Two feeder controllers must be reachable from outside a cabinet without standing proud of it. Make the pocket they sit in, welded behind a flat 1.2 mm steel panel with an opening of 377.6 × 281.6 mm.

Seen from outside, from the opening's middle: the controllers are centred 10 mm to the left and 115 mm to the right, at mid-height. Each is 90 wide, 200 high and 96 deep over its knobs, weighs 1.1 kg, and has four M4 threads in its back on 60 × 170 mm.

Each controller has two power leads at its underside. All four pass through one 24 mm bush in the pocket's floor, 90 mm left of the middle. Two thin signal leads go through the back in a 16 mm grommet, 52.5 mm right and 122 mm down. Knobs should be safe from a passing trolley. 60 a year.

The pocket is a five-sided box folded from one 1.2 mm DC01 blank. At 60 a year, laser and brake need no tool of their own.

Outside it measures 380 × 284 mm, 1.2 mm larger per side than the panel's opening. Its rim therefore butts against the panel's back for welding, and the inner walls line up with the opening.

The depth is 140 mm. With the controllers against the back, their knobs end about 44 mm behind the panel's face, out of a trolley's way.

Eight 4.5 mm holes in the back take the controllers' screws from behind. The 24 mm floor hole is halfway back, and about 40 mm under the controllers is left for bending the leads. The side flanges stop 3.6 mm short of the corners, so the four bends don't run into each other.

The part in OpenSCAD (millimetres):

```openscad
// Controller recess. The outer face of its back is y = 0 and it opens toward +y, so +x is to the left as seen from outside.

$fn = 96;

SHEET = 1.2;
CONTROL_RECESS = [380, 284, 140];
CONTROLLER = [90, 94, 200];
CONTROLLER_X = [-10, 115];
CONTROLLER_HOLE_X = -90;
CABLE_HOLE = 16;
RUN_LEAD_AT = [(CONTROLLER_X[0] + CONTROLLER_X[1]) / 2, -122];
GROMMET = 24;
CLEAR_M4 = 4.5;
EPS = 0.01;

w = CONTROL_RECESS[0];
h = CONTROL_RECESS[1];
depth = CONTROL_RECESS[2];

function corners(size, middle = [0, 0]) =
    [for (i = [-1, 1], j = [-1, 1]) [middle[0] + i * size[0] / 2, middle[1] + j * size[1] / 2]];

function controller_screws(x) = corners([CONTROLLER[0] - 30, CONTROLLER[2] - 30], [x, 0]);

function arc(middle, r, from, to) =
    [for (i = [0 : 24]) let (a = from + (to - from) * i / 24) middle + r * [cos(a), sin(a)]];

// Plain holes through the back, at points given as [x, z].
module holes(points, d, depth)
    for (p = points)
        translate([p[0], -EPS, p[1]])
            rotate([-90, 0, 0])
                cylinder(d = d, h = depth + 2 * EPS);

// A square bend of inside radius t with its flange, from the sheet's edge at x = 0 up to y = depth.
module fold(length, depth, t)
    linear_extrude(length, center = true)
        polygon(concat(
            [[-3 * t, 0]],
            arc([0, 2 * t], 2 * t, -90, 0),
            [[2 * t, depth], [t, depth]],
            arc([0, 2 * t], t, 0, -90),
            [[-3 * t, t]]
        ));

// A sheet with its face on y = 0 and flanges toward +y, which stop short of the corners.
module tray(w, h, depth, t) {
    translate([-w / 2 + 3 * t, 0, -h / 2 + 3 * t])
        cube([w - 6 * t, t, h - 6 * t]);
    for (a = [0, 180])
        rotate([0, a, 0])
            translate([w / 2 - 2 * t, 0, 0])
                fold(h - 6 * t, depth, t);
    for (a = [90, 270])
        rotate([0, a, 0])
            translate([h / 2 - 2 * t, 0, 0])
                fold(w - 6 * t, depth, t);
}

difference() {
    tray(w, h, depth, SHEET);
    holes([for (x = CONTROLLER_X, p = controller_screws(x)) [-p[0], p[1]]], CLEAR_M4, SHEET);
    translate([-CONTROLLER_HOLE_X, depth / 2, -h / 2 - EPS])
        cylinder(d = GROMMET, h = SHEET + 2 * EPS);
    holes([[-RUN_LEAD_AT[0], RUN_LEAD_AT[1]]], CABLE_HOLE, SHEET);
}
```
